- Holds the fixed end of an air cylinder that tilts a gripper.
- The cylinder ends in a cross tube, 135 mm long with a 20 mm bore, which swings on the pin by about 5 degrees at each tilt.
- On either side of it stands a steel wall, 7.94 mm thick with a 20 mm hole; the inner faces are 136 mm apart.
- Covers outside the walls have 44 mm openings round the pin.
- Load: 9.8 kN across the pin, applied through the cross tube.
- It must come out sideways when the cylinder is changed, and must not wander in use.
- 150 a year.

A small swing under load, many times a day, calls for a hard surface. The pin is cut from hardened shafting and ground to 19.95 mm, which leaves 0.05 mm of running play in the 20 mm bores.

Shear is slight, even at the walls' inner faces, where the end threads hollow the pin: 9,800 / 2 / 234 = 21 MPa. Bending is worst if the cross tube spreads its load evenly along the pin. It then reaches about 240 MPa in the middle, which shaft steel carries. A stiff tube loads the pin near the walls, so the true figure is lower.

The length is 151.9 mm, flush with the walls' outer faces. Each end has an M10 thread, 22 mm deep, for a bolt and a wide washer that keep the pin in place. The washers pass through the covers' openings. A 1 mm chamfer at each end eases it in.

The model, in FreeCAD:

```python
"""Anchor pin."""

import math
import FreeCAD as App
import Part
from FreeCAD import Vector

T8 = 7.94
G18, G38, G12 = 9.73, 16.66, 20.96
PITCH = {5: 0.8, 6: 1, 8: 1.25, 10: 1.5, 12: 1.75, 14: 2, 16: 2, 18: 2.5, 20: 2.5, 24: 3, G18: 0.907, G38: 1.337, G12: 1.814}
CORE = {5: 4.2, 6: 5, 8: 6.8, 10: 8.5, 12: 10.2, 14: 12, 16: 14, 20: 17.5, 24: 21, G18: 8.8, G38: 15.5, G12: 19}
RUNNING = 0.05  # off a pin that turns in its eye
SMALL_PIN_D = 20
TILT_Y = 68
TILT_PIN_L = 2 * (TILT_Y + T8)

d = SMALL_PIN_D - RUNNING
length = TILT_PIN_L
m = 10
depth = 22
chamfer = 1

# Blind threads, drilled three pitches deeper; they end in the drill's cone.
drilled = depth + round(3 * PITCH[m])
tip = CORE[m] / 2 / math.tan(math.radians(59))

# Half of the turned piece: the upper end from the axis outwards, then the lower end back in.
end = length / 2
upper = [
    Vector(0, 0, end - drilled - tip),
    Vector(CORE[m] / 2, 0, end - drilled),
    Vector(CORE[m] / 2, 0, end - depth),
    Vector(m / 2, 0, end - depth),
    Vector(m / 2, 0, end),
    Vector(d / 2 - chamfer, 0, end),
    Vector(d / 2, 0, end - chamfer),
]
lower = [Vector(p.x, 0, -p.z) for p in reversed(upper)]
half_section = Part.Face(Part.makePolygon(upper + lower + [upper[0]]))

result = half_section.revolve(Vector(0, 0, 0), Vector(0, 0, 1), 360)
Part.show(result)
```
